Lotion for a mist sprayer goes in this bottle, at least 40 ml of it, and the user should see how much is left. It hangs in a plate on the machine, in a 32 mm hole whose top edge is 86 mm above the table. A second bottle hangs 39 mm away, centre to centre. The bottle lifts straight out with one hand.

It closes with a bought 24-410 cap: 28 mm outside, 8 threads an inch, thread crests 22 mm across inside. A gasket, 23.6 mm outside and 17.4 mm inside, seals on the lip. From the lip as datum, a dip tube 3 mm across hangs down 90 mm, 3 mm off the axis, and should end close to the floor. Contents are water-based; the bottle gets dropped and squeezed. 20,000 a year.

A closed shape with a narrow neck, at 20,000 a year, is a blow moulding. HDPE stands lotion and drops, and is translucent enough to show the level.

The body is 31 mm across, 0.5 mm clear all round in the plate's hole. A 37 mm shoulder carries the bottle there and leaves 2 mm to its neighbour. The body hangs 65 mm below the shoulder, 21 mm above the table. With a 1.2 mm wall the floor lies 91.8 mm under the lip, so the dip tube ends about 2 mm above it and leaves little behind. The volume is about 54 ml to the brim.

The neck is 21.5 mm with one and a half turns of rounded thread at 3.175 mm pitch. Its crest of 23.7 mm overlaps the cap's by 0.85 mm a side. Handbook sizes settle this finish, so the first bottles must be tried with the real caps. Floor and shoulder have generous rounds, where a blown wall would otherwise thin.

CAD program (CadQuery, mm):

```python
"""Bottle."""

import math
import cadquery as cq

BOTTLE_D, BOTTLE_DROP, SHOULDER_D, BOTTLE_WALL = 31, 65, 37, 1.2
NECK_D, NECK_Z, NECK_TOP, NECK_PITCH, THREAD_Z, THREAD_TURNS = 21.5, 12.5, 28, 25.4 / 8, 21, 1.5  # the thread starts 1.3 under the lip, as the GPI finish has it
NECK_CREST = 23.7
CREST_W = 0.6
FLANK = 30


def outline(*corners):
    """A face through corners (x, y) or (x, y, fillet radius)."""
    points = [c[:2] for c in corners]
    face = cq.Sketch().polygon(points + points[:1])
    for x, y, radius in (c for c in corners if len(c) == 3):
        face.reset().vertices(cq.selectors.NearestToPointSelector((x, y, 0))).fillet(radius)
    return face.reset()


def turned(*corners):
    """A round body about z through corners (diameter, z) or (diameter, z, fillet radius)."""
    profile = outline((0, corners[0][1]), *[(d / 2, *rest) for d, *rest in corners], (0, corners[-1][1]))
    return cq.Workplane("XZ").placeSketch(profile).revolve(360, (0, 0, 0), (0, 1, 0))


def ridge(z, root_d, crest_d):
    """A rounded thread along the neck's helix, from height z."""
    root, crest = root_d / 2, crest_d / 2
    foot = CREST_W / 2 + abs(crest - root) * math.tan(math.radians(FLANK))
    section = outline((root, z - foot), (crest, z - CREST_W / 2, 0.4), (crest, z + CREST_W / 2, 0.4), (root, z + foot))
    path = cq.Wire.makeHelix(NECK_PITCH, NECK_PITCH * THREAD_TURNS, root, center=cq.Vector(0, 0, z))
    return cq.Workplane("XZ").placeSketch(section).sweep(path, isFrenet=True)


def bottle_form(inset=0):
    """The bottle's outside, or its room. It hangs by the underside of its shoulder, at z = 0."""
    body, shoulder, neck = (d - 2 * inset for d in (BOTTLE_D, SHOULDER_D, NECK_D))
    return turned((body, inset - BOTTLE_DROP, 4.5 - inset), (body, inset, 0.3 + inset), (shoulder, inset, 1.8 - inset), (shoulder, 8 - 0.65 * inset, 7 - inset),
                  (neck, NECK_Z - 0.65 * inset, 1.5 + inset), (neck, NECK_TOP))


def neck_thread():
    return ridge(THREAD_Z, NECK_D - 0.4, NECK_CREST)


bottle = bottle_form().union(neck_thread()).cut(bottle_form(BOTTLE_WALL))

result = bottle
```
